What we need is the outer cover of a transformer coil. It holds the outer layer and its packing together, and insulates the coil from the next one.

The coil is finished except for this. Seen from above it is 113 x 200 mm, with flat long sides, ends bowed to a 120 mm radius and corners of 40 mm. It is 162 mm high, measured from its foot. The live winding runs only from z = 6 to z = 156; packing fills parts of the rest, but reaches out to the cover only along the flat sides. Creepage from the winding over the cover's edge must be at least 6.3 mm.

The next coil's axis is 130 mm away, with the same cover. Cooling air needs at least 12 mm between them. The coil is varnished and baked afterwards, and can reach 130 °C in use. Three coils a transformer make 1,800 a year.

The cover has to follow a bowed shape tightly and hold it during the bake. Glass tape wound under tension does both, and the varnish then bonds it into a shell. On the bowed ends the tension presses the layers inwards; on the flat sides the varnish does the holding.

The wall is 1 mm, which makes the coil 115 x 202 mm and leaves 15 mm of air to the next one. The cover runs the full 162 mm, 6 mm past the winding at each end. Over its edge, creepage is 6 + 1 = 7 mm.

The tape goes on in 22 turns at a pitch of 7.4 mm, with a seam 0.1 mm deep between them. It needs no tool where the coil itself is the mandrel. Round the bowed ends and corners, though, the first and last 6 mm of the cover have nothing behind them as drawn, and the tension would pull the tape in over the winding's edge. Before taping, these stretches must be packed out flush with the winding, with glass laminate 6 mm high and 5 mm wide, cut to the curve, glued to the winding's edge and left open where a lead comes up.

The model, in CadQuery:

```python
"""Wrap."""

import cadquery as cq

FRONT, REAR = SIDES = (-1, 1)
LIMB = 65  # width of limbs and lower yoke, for 1.67 T
COIL_H = 162
BORE_W = LIMB + 1
FORMER_T = 1
FORMER_X = BORE_W / 2 + FORMER_T
BUILDS = (8.6, 4.8, 9.1)  # 2, 2 and 4 layers with enamel and aramid paper, so that all ends are at the top
BUILD = sum(BUILDS)
WINDING_X, WINDING_Y = FORMER_X + BUILD, 100
BOW_R, CORNER_R = 120, 40  # the outer layers belly out at the front and the rear
WRAP_T, TAPE_TURNS, SEAM_W, SEAM_DEPTH = 1, 22, 1, 0.1


def bowed_plan(cover=0):
    plan = cq.Sketch().rect(2 * (WINDING_X + cover), 2 * BOW_R)
    for side in SIDES:
        plan = plan.push([(0, side * (BOW_R - WINDING_Y))]).circle(BOW_R + cover, mode="i").reset()
    return plan.vertices().fillet(CORNER_R + cover).reset()


def raised(plan, z):
    return plan.moved(cq.Location(cq.Vector(0, 0, z)))


outer, seam, inner, pitch = bowed_plan(WRAP_T), bowed_plan(WRAP_T - SEAM_DEPTH), bowed_plan(), COIL_H / TAPE_TURNS
turn = (
    cq.Workplane("XY")
    .placeSketch(seam, raised(outer, SEAM_W / 2), raised(outer, pitch - SEAM_W / 2), raised(seam, pitch))
    .loft(ruled=True)
)
wrap = turn
for k in range(1, TAPE_TURNS):
    wrap = wrap.union(turn.translate((0, 0, k * pitch)))
wrap = wrap.cut(cq.Workplane("XY").placeSketch(inner).extrude(COIL_H))

result = wrap
```
